This part holds the motor in a robot joint and lines it up with the reducer. Heights run from the ring gear's rear face, positive toward the motor.

- Ring gear: 110 mm outside, −14 to 0. The gear case continues at 109.9 mm to a shoulder at −24, with M3 radial threads at −19 (15°, 105°, 195°, 315°).
- The wave generator's cam starts at −14; the gear cup's mouth is at −0.3. The motor must be guided before they meet.
- Shaft seal: 35 mm, 0 to 4. Bearing: 42 × 7 mm from 6, with 0.55 mm for shim and play before it.
- Stator: 114.94 mm, 15 to 40; windings, 89 to 109.4 mm across, start at 8.5.
- End shield: 114.96 mm spigot, rim at 60.2, M3 radial threads at 56.2 (75°, 195°, 315°).
- Housing bore: 122 mm.
- Loads: 6.2 N m, 270 N thrust either way. Motor heat must get out.
- 600 a year.

Gear, bearing, stator and end shield must share one axis, so one turned piece holds all four. Aluminium 6061 leads the stator's heat outward.

- A 110 mm skirt reaches forward to −23.5. It is on the ring gear almost 10 mm before the cam enters the cup, so the cam goes in centred.
- The outside is 121.5 mm, 0.25 mm clear of the housing all round. That leaves a 3.25 mm wall round the 115 mm stator bore, which has 0.03 mm a side for adhesive.
- An 8 mm floor carries the bearing's hub. A recess round the hub, 48 to 110.4 mm across, clears the windings by 0.5 mm.
- The shoulder at 5.45 takes the 270 N toward the gear, through the shim. The other way, the thrust comes in from the end shield through its three screws, and goes out to the gear case through the skirt's four.
- All seven radial holes are countersunk, with the heads 0.1 mm under the surface, so the unit slides into its housing.

CAD program (CadQuery, mm):

```python
"""Large stator carrier. z = 0 is the joint's output face; the rear face of the ring gear (circular spline), from which the brief measures, is at z = 64."""

import cadquery as cq

SEAT_FIT = 0.02
LEAD_IN, EDGE = 0.5, 0.3  # chamfers
SUNK_HEAD, SUNK_UNDER = 2.24, 0.1  # times the thread, ISO 10642; how far such a head lies under a round face
SHIELD_SCREW_START = 75
SHIELD_RIM = 1.5
SHIELD_SCREW_AT = 4
SEAL_ROOM, SHIM, END_PLAY = 2, 0.5, 0.05  # between lip seal and front bearing; the shim that is picked for each rotor, and the play that it leaves
SKIRT_LAP, SKIRT_SCREW_AT, SKIRT_ANGLES = 10, 5, (15, 105, 195, 315)  # the gear case's spigot in the stator carrier, and its screws, which go in one way only

neck = 122
race_back = 26  # the inner race's back
spline, spline_width, cup_length = 110, 14, 38  # circular spline's outside and width, cup's length
stator, stack, windings, bare_rim = 115, 25, 38, 2.8  # outside, stack, length over the windings, bare rim
floor = 8  # of the stator carrier
bearing = 42  # outside of the bearing at the rotor shaft's nose
seal, seal_width = 35, 4
brake = 2  # the ring's thickness
shield = 11.5

sleeve = neck - 0.5  # outside of gear case and stator carrier
spline_back = race_back + cup_length
spline_front = spline_back - spline_width
front_bearing = spline_back + seal_width + SEAL_ROOM  # its front face
thrust_seat = front_bearing - END_PLAY - SHIM  # the carrier's shoulder under the front bearing's shim
stack_front = spline_back + floor + 0.5 + (windings - stack) / 2
brake_front = spline_back + floor + windings + 1.5
shield_front = brake_front + brake + 0.7
shield_back = shield_front + shield
winding_room = stator - 2 * bare_rim + 1

# Its skirt is centred on the circular spline, and runs on it before the wave generator meets the cup.
skirt, end = spline_front - SKIRT_LAP + 0.5, shield_back - SHIELD_RIM
seat = bearing + SEAT_FIT
carrier = (
    cq.Workplane("XZ")
    .polyline([
        (spline / 2, skirt + LEAD_IN),
        (spline / 2 + LEAD_IN, skirt),
        (sleeve / 2 - EDGE, skirt),
        (sleeve / 2, skirt + EDGE),
        (sleeve / 2, end - EDGE),
        (sleeve / 2 - EDGE, end),
        (stator / 2 + LEAD_IN, end),
        (stator / 2, end - LEAD_IN),
        (stator / 2, stack_front),
        (seat / 2 + EDGE, stack_front),
        (seat / 2, stack_front - EDGE),
        (seat / 2, thrust_seat),
        (seal / 2, thrust_seat),
        (seal / 2, spline_back + EDGE),
        (seal / 2 + EDGE, spline_back),
        (spline / 2, spline_back),
    ])
    .close()
    .revolve(360, (0, 0), (0, 1))
)

# The room for the front windings, round the bearing's hub.
recess = (
    cq.Workplane("XY", origin=(0, 0, spline_back + floor))
    .circle(winding_room / 2)
    .circle((bearing + 6) / 2)
    .extrude(stack_front - spline_back - floor)
)
carrier = carrier.cut(recess)


def screw_hole(bore, z, d=3.2, sink=SUNK_HEAD * 3):
    """A countersunk hole through the wall round that bore, on the +x side."""
    mouth = sleeve / 2 - SUNK_UNDER
    bottom = mouth - (sleeve - bore) / 2 - 0.2
    return (
        cq.Workplane("XZ")
        .polyline([
            (bottom, z),
            (bottom, z + d / 2),
            (mouth - (sink - d) / 2, z + d / 2),
            (mouth + 1, z + sink / 2 + 1),
            (mouth + 1, z),
        ])
        .close()
        .revolve(360, (0, z), (1, z))
    )


skirt_hole = screw_hole(spline, spline_front - SKIRT_SCREW_AT)
for angle in SKIRT_ANGLES:
    carrier = carrier.cut(skirt_hole.rotate((0, 0, 0), (0, 0, 1), angle))

shield_hole = screw_hole(stator, end - SHIELD_SCREW_AT)
for k in range(3):
    carrier = carrier.cut(shield_hole.rotate((0, 0, 0), (0, 0, 1), SHIELD_SCREW_START + 120 * k))

result = carrier
```
